Please design the sheet for the outer ring of a stator. The ring closes the magnetic path round a star of twelve teeth and passes 1.91 N m into an aluminium frame. A stack 30 mm long takes sixty sheets, or 3,000,000 a year.

Each tooth is 4.2 wide with parallel sides, and its tip is 24.4 from the axis. Bobbins already sit on the teeth and reach out to 23.75 over each tooth, with flat outer faces. The ring goes on endwise, heated to 150 °C, with the star cold. The frame's bore is 54 H7, with a groove 3.3 wide whose floor is 28.3 from the axis. The frame is heated to 150 °C too when the cold stator goes in. Resin is then cast in the frame under vacuum, and fills the gaps round teeth and key. In service the joint sees up to about 100 °C and must never turn.

The outside is 54.08, so the 54 mm frame grips it by 0.08. Aluminium grows more than steel and much of that grip goes when hot, so each sheet also has a key 3 wide, reaching 28 from the axis. The groove leaves the key 0.15 on each side, which alone would let a loose ring rock by 0.3°, but the resin fills that play. So it can't turn even with the fit loose.

Inside, twelve flats at 23.8 clear the bobbins, and a notch in each takes a tooth's tip with 0.02 over it and 0.05 on each side. Such small gaps cost little flux, and heating the ring adds nearly 0.04 while it slides on. The back is thinnest between teeth, at 2.4 mm. With twelve teeth and eight poles it carries 0.58 of a tooth's flux, and 0.58 × 4.2 is also 2.4, so ring and teeth work equally hard. It is stamped from 0.5 mm electrical steel coated with bonding varnish.

The model, in build123d:

```python
"""Yoke lamination. The ring that closes the teeth's flux; their tips key into its notches."""

from build123d import *

BORE_D, SHRINK_FIT = 54, 0.08  # H7; the frame takes the stator at 150 C
KEY_W = 3
KEY_H = 1
SLOTS = 12
STATOR_D = BORE_D + SHRINK_FIT
SLOT_ANGLE = 360 / SLOTS
SHEET_T = 0.5
TOOTH_W = 4.2
TOOTH_TIP = 24.4
YOKE_FLAT, TIP_PLAY, TOOTH_PLAY = 23.8, 0.02, 0.05  # over and beside a tooth's tip; the yoke goes on at 150 C, with 0.035 more


def key_outline(play=0):
    """The yoke's key, or with play the frame's groove for it."""
    with BuildSketch() as outline:
        RectangleRounded(KEY_W + play, BORE_D / 2 + KEY_H + play, 0.4, align=(Align.CENTER, Align.MAX))
    return outline.sketch


with BuildPart() as sheet:
    with BuildSketch():
        Circle(STATOR_D / 2)
        add(key_outline())
        RegularPolygon(YOKE_FLAT, SLOTS, major_radius=False, rotation=SLOT_ANGLE / 2, mode=Mode.SUBTRACT)
        with PolarLocations(0, SLOTS):
            Rectangle(TOOTH_TIP + TIP_PLAY, TOOTH_W + 2 * TOOTH_PLAY, align=(Align.MIN, Align.CENTER), mode=Mode.SUBTRACT)
    extrude(amount=SHEET_T)

result = sheet.part
```
